Owners set a mower's cutting height by turning this grip, which sits on the lid under a flap. From the lid's surface, the adjusting screw's 9 mm square drive rises 10 mm, with a pilot hole for a 3.5 mm screw in its end. Round the screw's 20.3 mm journal the lid has an O-ring groove, open at the top and 23.4 mm across, and something must keep the ring in it. Six scale marks on the lid start 30 mm from the axis, one for each millimetre of height, and the wall of a sight glass begins 36.7 mm from the axis. The closed flap leaves 25 mm above the lid. Turning takes little effort, but a hand may force the end stop with 1 N m. Rain and wet fingers are normal; 20,000 are needed a year.

The knob has to turn with wet fingers, show the millimetre and hold the O-ring down. It rubs on the lid, so I use acetal, which slides dry and moulds all this in one piece.

It is 54 mm across and 18 mm high, 7 mm below the flap. At that size 1 N m is two finger forces of about 19 N. Twelve round grips stand out from the rim. A pointer at the foot reaches 31 mm from the axis, just over the scale marks and clear of the glass.

Underneath it is hollow, to keep the walls even. One ring is left standing, from 20.9 to 27.1 mm diameter. It covers the outer part of the groove and keeps the O-ring in.

The square socket is 9.1 mm wide and 10 mm deep, so the drive engages over its full height. Both have the same slight taper. A screw from above, its head sunk in a recess, pulls the knob on. The socket's roof is 2.6 mm thick under that head.

The part in CadQuery (millimetres):

```python
"""Height knob. Z is its axis and points up; the lid's surface lies at z = 244."""

import math
import cadquery as cq

WALL = 2.6  # usual wall of the mouldings
SCREW_CLEAR = 3.9
CONSOLE_Z = 244
JOURNAL_D = 20.3
SQUARE = 9
SQUARE_TOP = 254
KNOB_R, KNOB_TOP, KNOB_FLUTES = 27, 262, 12


def half_section(*points):
    """A sketch to revolve about Z, from (radius, z)."""
    return cq.Workplane("XZ").polyline(points).close()


under, seat = KNOB_TOP - 2.4, SQUARE_TOP + WALL
base = cq.Workplane("XY", origin=(0, 0, CONSOLE_Z))

knob = (
    half_section((0, CONSOLE_Z), (KNOB_R, CONSOLE_Z), (KNOB_R - 1, KNOB_TOP), (0, KNOB_TOP))
    .revolve(360, (0, 0, 0), (0, 1, 0))
    .edges(">Z")
    .fillet(2.5)
)

grips = (
    base.polarArray(KNOB_R - 0.6, 90, 360, KNOB_FLUTES)
    .circle(4 / 2)
    .extrude(KNOB_TOP - 3 - CONSOLE_Z, taper=3)
)
knob = knob.union(grips)

arrow = (
    cq.Sketch()
    .polygon([(-3, KNOB_R - 2), (3, KNOB_R - 2), (0, KNOB_R + 5), (-3, KNOB_R - 2)])
    .vertices(">Y")
    .fillet(0.6)
)
pointer = base.placeSketch(arrow).extrude(3, taper=2)
knob = knob.union(pointer)

hollow = half_section(
    (JOURNAL_D / 2 + 3.4, CONSOLE_Z),
    (KNOB_R - 2.2, CONSOLE_Z),
    (KNOB_R - 3.1, under),
    (JOURNAL_D / 2 + 3.6, under),
).revolve(360, (0, 0, 0), (0, 1, 0))
knob = knob.cut(hollow)

# the ring outside it holds the O-ring down
journal_groove = half_section(
    (7.9, CONSOLE_Z),
    (JOURNAL_D / 2 + 0.3, CONSOLE_Z),
    (JOURNAL_D / 2 + 0.1, under),
    (8.1, under),
).revolve(360, (0, 0, 0), (0, 1, 0))
knob = knob.cut(journal_groove)

socket = base.polygon(4, (SQUARE + 0.1) * math.sqrt(2)).extrude(SQUARE_TOP - CONSOLE_Z, taper=0.5)
knob = knob.cut(socket)

screw_hole = half_section(
    (0, SQUARE_TOP),
    (SCREW_CLEAR / 2, SQUARE_TOP),
    (SCREW_CLEAR / 2, seat),
    (9.4 / 2 - (KNOB_TOP - seat) * math.tan(math.radians(1)), seat),
    (9.4 / 2, KNOB_TOP),
    (0, KNOB_TOP),
).revolve(360, (0, 0, 0), (0, 1, 0))
knob = knob.cut(screw_hole)

result = knob
```
